The moving side of a carton gripper is an aluminium frame, and its two level bars, each 350 mm long and 22 mm wide with outer corners rounded to 6 mm, touch the cardboard. Each bar needs a facing that grips without marking the box. The frame presses with 840 N in all, and by friction this side must hold half of a 16 kg carton, also in a hard swing that doubles its pull. The place is dusty, and the facing will wear. Two per gripper make 600 a year.

Rubber on cardboard gives a friction coefficient of about 0.5, so 840 N holds 420 N on this side. Half the carton weighs 78 N, and about 157 in the swing. Dust will lower the friction, so the grip needs a test.

The strip is 338 × 18 mm. That keeps it 2 mm inside the bar's long edges and 6 mm inside its ends, clear of the rounded corners, so no lip overhangs to be peeled off by a passing box. Two strips spread 840 N over 12,000 mm², or 0.07 MPa, which is gentle on board.

NBR sheet 3 mm thick is laser-cut to shape, with 3 mm corners because sharp ones lift first. There are no holes: the strip is glued on, so no screw head can meet the carton.

The part in FreeCAD (millimetres):

```python
"""Jaw strip."""

import FreeCAD as App
import Part
from FreeCAD import Vector

JAW_HALF = 175
JAW_BAR = 22
PAD_T = 3


def block(size, z0, z1, radius):
    length, width = size
    box = Part.makeBox(length, width, z1 - z0, Vector(-length / 2, -width / 2, z0))
    corners = [
        e for e in box.Edges
        if abs(e.BoundBox.ZLength - (z1 - z0)) < 1e-3
        and e.BoundBox.XLength < 1e-3
        and e.BoundBox.YLength < 1e-3
    ]
    return box.makeFillet(radius, corners)


def make_jaw_strip():
    return block((2 * JAW_HALF - 12, JAW_BAR - 4), 0, PAD_T, radius=3)


result = make_jaw_strip()
Part.show(result)
```
